A small solenoid's coil is wound on this part, which also holds the pole, guides the armature and carries the connector. Heights count from the top of two flux plates, together 2.4 mm thick, which it clamps on the pilot body.

- Can: 12.2 x 9.2 mm inside, closed at 14.4 mm, its corners and top edges rounded to 1.1 mm inside. Two 1.3 mm dimples on each long side hold it, 0.7 mm up and 5.6 mm apart.
- Pole: 5.8 x 2.8 mm, from 6.1 to 14.4 mm, held firmly. The armature, of the same section, slides 0.2 mm below it.
- Pilot body: four sockets, 1.4 mm wide and 2.2 mm deep, at 9.7 x 6.4 mm. Their top 0.4 mm is 1.6 mm wide, to lead the pegs in. The plates are notched there.
- Winding: 7,000 turns of 0.053 mm wire, at about 72 °C (estimate).
- Connector: starts 6.6 mm from the axis, through a 6 mm wide opening in the can. Two 0.8 mm pins stand 7.4 mm out, 3.4 mm apart.
- 200,000 a year.

Copper needs most of the room in the can, so the plastic round the core is only 0.8 to 0.9 mm thick. The flanges stand 2.25 mm out from it and 12 mm apart, which gives 27 mm². The wire's copper takes 7,000 x 0.0022 = 15.4 mm², or 57%, a fill that layer winding can reach.

I mould it in PBT with 30% glass, which stays stiff at the coil's heat. The bore leaves the armature 0.075 mm a side. Over the top 6.5 mm it narrows to 5.75 x 2.75 mm and grips the pole.

The top flange is 0.8 mm thick. The lower one is 1.6 mm, because the can's 1.3 mm dimples press into its edge.

Four pegs, 4.2 mm long, pass the plates. They are about 0.1 mm a side wider than their sockets, and are welded in until the plates are tight. The sockets leave 0.4 mm under them, so they cannot bottom first.

A tongue 5.8 mm wide reaches 9.1 mm from the axis for the connector. Its 0.79 mm holes grip the pins.

CAD program (FreeCAD, mm):

```python
"""Bobbin. Z counts from the underside of the valve's body; the top of the flux plates is at 14.2."""

import math

import FreeCAD as App
import Part
from FreeCAD import Vector

DRAFT = 0.6
PILOT_W = 10
PILOT_Z = (0.7, 11.8)
CAN_L, CAN_TOP, CAN_R, CAN_T = 13, 29, 1.5, 0.4
DIMPLE_X, DIMPLE_Z, DIMPLE_D, DIMPLE_DEPTH = 2.8, 14.9, 1.3, 0.2
CORE_L = 5.8
CORE_W = 2.8
CORE_R = 0.5
POLE_TOP = CAN_TOP - CAN_T
COIL_W = (4.55, 8.95)
BOBBIN_T = 0.8
FLUX_T = 1.2
BOBBIN_Z, COIL_Z = PILOT_Z[1] + 2 * FLUX_T, (15.8, POLE_TOP - BOBBIN_T)
PEG_PITCH, PEG_D, PEG_DEPTH, TONGUE_X, TONGUE_W = (9.7, 6.4), 1.6, 1.8, 9.1, 5.8
POLE_SEAT = 6.5
WIRE_D = 0.8
LEAD_X = 7.4
LEAD_Y = 1.7
LEAD_Z = 17.5


def window(u0, u1, v0, v1, radius, low, high):
    """An upright block with rounded corners, between two heights."""
    block = Part.makeBox(u1 - u0, v1 - v0, high - low, Vector(u0, v0, low))
    upright = [e for e in block.Edges if e.BoundBox.ZLength > (high - low) / 2]
    return block.makeFillet(radius, upright)


def oblong(width, low, high):
    """A block at an even distance round the solenoid's core."""
    x, y = (CORE_L + width - CORE_W) / 2, width / 2
    return window(-x, x, -y, y, CORE_R + (width - CORE_W) / 2, low, high)


CAN_INSIDE = (CAN_L - 2 * CAN_T, PILOT_W - 2 * CAN_T)
FLANGE_PLAY = 0.07
FLANGE = (*[size - 2 * FLANGE_PLAY for size in CAN_INSIDE], CAN_R - CAN_T)
BOBBIN_BORE = CORE_W + 0.15


def dimples(side):
    """The four stakes that hold the can on the bobbin, from a face at that distance from the middle."""
    return [
        Part.makeCylinder(DIMPLE_D / 2, DIMPLE_DEPTH, Vector(x, -way * side, DIMPLE_Z), Vector(0, way, 0))
        for x in (-DIMPLE_X, DIMPLE_X)
        for way in (-1, 1)
    ]


length, width, corner = FLANGE

# top flange, rounded to the can's corners
form = Part.makeBox(length, width, POLE_TOP - BOBBIN_Z, Vector(-length / 2, -width / 2, BOBBIN_Z))
form = form.makeFillet(corner - FLANGE_PLAY, [e for e in form.Edges if e.CenterOfMass.z > BOBBIN_Z + 1])
top = form.common(Part.makeBox(2 * length, 2 * width, 2 * BOBBIN_T, Vector(-length, -width, COIL_Z[1])))

# base, with the tongue that carries the connector
base = window(-length / 2, length / 2, -width / 2, width / 2, corner, BOBBIN_Z, COIL_Z[0])
tongue = window(0, TONGUE_X, -TONGUE_W / 2, TONGUE_W / 2, 0.3, BOBBIN_Z, COIL_Z[0])
core = oblong(COIL_W[0], *COIL_Z)
bobbin = base.fuse(tongue).removeSplitter()
bobbin = bobbin.multiFuse([core, top]).removeSplitter()

bobbin = bobbin.cut(oblong(BOBBIN_BORE, 0, POLE_TOP - POLE_SEAT))
bobbin = bobbin.cut(oblong(CORE_W - 0.05, POLE_TOP - POLE_SEAT, POLE_TOP))  # grips the pole

# pegs, welded into the pilot body until the flux plates are tight
peg_l = 2 * FLUX_T + PEG_DEPTH
peg_r = PEG_D / 2 + 0.03
pegs = [
    Part.makeCone(
        peg_r,
        peg_r - peg_l * math.tan(math.radians(DRAFT)),
        peg_l,
        Vector(x * PEG_PITCH[0] / 2, y * PEG_PITCH[1] / 2, BOBBIN_Z),
        Vector(0, 0, -1),
    )
    for x in (-1, 1)
    for y in (-1, 1)
]
bobbin = bobbin.multiFuse(pegs).removeSplitter()

bobbin = bobbin.cut(dimples(CAN_INSIDE[1] / 2))
leads = [
    Part.makeCylinder((WIRE_D - 0.01) / 2, LEAD_Z - BOBBIN_Z, Vector(LEAD_X, y, BOBBIN_Z))
    for y in (-LEAD_Y, LEAD_Y)
]
bobbin = bobbin.cut(leads)

result = bobbin.removeSplitter()
Part.show(result)
```
